The turning field of a 60 Hz alternator needs an iron core with four poles, which runs at 1,800 rpm inside a slotted stator of 400 mm bore and 420 mm length and takes 1,750 N m from its shaft. The shaft's seat is 120.06 mm across and 420 mm long, with a key 28 mm wide and 100 mm long, round at both ends, that stands 6 mm proud; each pole carries 140 turns of 3.15 mm wire, wound straight onto it, and three 10 mm copper bars, 186 mm from the axis and 20° apart, the middle one on the pole's centreline. Cooling air passes between the poles, and 80 cores are built a year.

The stator's slots make the field ripple at the pole faces, and solid iron would heat there. So the core is a stack of 0.5 mm sheets: 840 a core, 67,200 a year, enough to pay for a stamping die. The sheets interlock as they are stacked.

The coils are wound in place, so pole and shoe can be one sheet, with no bolted shoes. The pole is 120 mm wide and its shoe 210 mm, which holds the coil in against centrifugal force.

Between shoe and yoke there is 57 mm. Nine layers of seventeen turns fit there in a build of 32 mm. The coil's sides then reach 92 mm from the pole's centreline, and the 190 mm square yoke keeps the next coil 95 mm out, so the two don't touch.

The poles measure 395 mm across, a 2.5 mm air gap. The bore is honed for a press fit. If the key took all the torque, it would bear 29,200 / (72 x 6) = 68 MPa.

The model, in build123d:

```python
"""Rotor core."""

import math
from build123d import *

STACK_SPAN = (-800, -380)
STATOR_BORE_R = 200
AIR_GAP = 2.5
POLE_W = 120
POLE_R = (95, 152)
X, Y, Z = Vector(1, 0, 0), Vector(0, 1, 0), Vector(0, 0, 1)
ADD = Mode.ADD


def polar(r, angle, centre=(0, 0)):
    return (centre[0] + r * math.cos(math.radians(angle)), centre[1] + r * math.sin(math.radians(angle)))


def about(middle, size):
    return (middle - size / 2, middle + size / 2)


def route(points, radii, closed=False):
    """Straight lines through the points, each corner rounded to its radius."""
    points, corners = [Vector(p) for p in points], []
    for k, (p, r) in enumerate(zip(points, radii)):
        if not r or not closed and k in (0, len(points) - 1):
            corners.append((p, None, p))
            continue
        a, b = (points[k - 1] - p).normalized(), (points[(k + 1) % len(points)] - p).normalized()
        half = math.acos(a.dot(b)) / 2
        corners.append((p + a * (r / math.tan(half)), p + (a + b).normalized() * (r / math.sin(half) - r), p + b * (r / math.tan(half))))
    edges = []
    for k, (start, middle, end) in enumerate(corners):
        following = corners[(k + 1) % len(corners)][0]
        if middle is not None:
            edges.append(Edge.make_three_point_arc(start, middle, end))
        if (closed or k < len(corners) - 1) and (following - end).length > 1e-6:
            edges.append(Edge.make_line(end, following))
    return Wire(edges)


def outline(corners):
    """A sketch from corners (u, v) or (u, v, radius)."""
    if sum(a[0] * b[1] - b[0] * a[1] for a, b in zip(corners, [*corners[1:], corners[0]])) < 0:
        corners = corners[::-1]
    return Sketch([Face(route([c[:2] for c in corners], [c[2] if len(c) > 2 else 0 for c in corners], True))])


def oblong(us, vs, r=0):
    return outline([(us[0], vs[0], r), (us[1], vs[0], r), (us[1], vs[1], r), (us[0], vs[1], r)])


def disc(d, centre=(0, 0)):
    return Sketch([Pos(*centre) * Face(Wire.make_circle(d / 2))])


def prism(axis, sketches, span, mode=ADD):
    """Extrudes sketches over a span of "x" (drawn in y, z), "y" (drawn in x, z) or "z" (drawn in x, y); or over each of several spans."""
    plane, way = {"x": (Plane.YZ, X), "y": (Plane.XZ, Y), "z": (Plane.XY, Z)}[axis]
    spans = span if isinstance(span, list) else [span]
    faces = [f for s in (sketches if isinstance(sketches, list) else [sketches]) for f in s.faces()]
    extrude([Pos(way * min(s)) * (plane * f) for s in spans for f in faces], max(spans[0]) - min(spans[0]), dir=way, mode=mode)


CORE_SEAT_D = 120
ROTOR_KEY_W, ROTOR_KEYWAY = 28, 6.4  # DIN 6885
CAGE_BAR_D = 10
CAGE_PLACES = [polar(186, pole + a) for pole in range(0, 360, 90) for a in (-20, 0, 20)]


def rotor_keyway(d):
    return oblong(about(0, ROTOR_KEY_W), (0, d / 2 + ROTOR_KEYWAY))


def pole_cross(neck, bar_hole):
    pole = (oblong((0, STATOR_BORE_R), about(0, neck)) + oblong((POLE_R[1], STATOR_BORE_R), (-105, 105))) & disc(2 * (STATOR_BORE_R - AIR_GAP))
    return oblong(about(0, 2 * POLE_R[0]), about(0, 2 * POLE_R[0])) + [Rot(0, 0, 90 * k) * pole for k in range(4)] - [disc(bar_hole, p) for p in CAGE_PLACES]


d = CORE_SEAT_D

with BuildPart() as core:
    prism("y", pole_cross(POLE_W, CAGE_BAR_D + 0.2) - disc(d) - rotor_keyway(CORE_SEAT_D), STACK_SPAN)

result = core.part
```
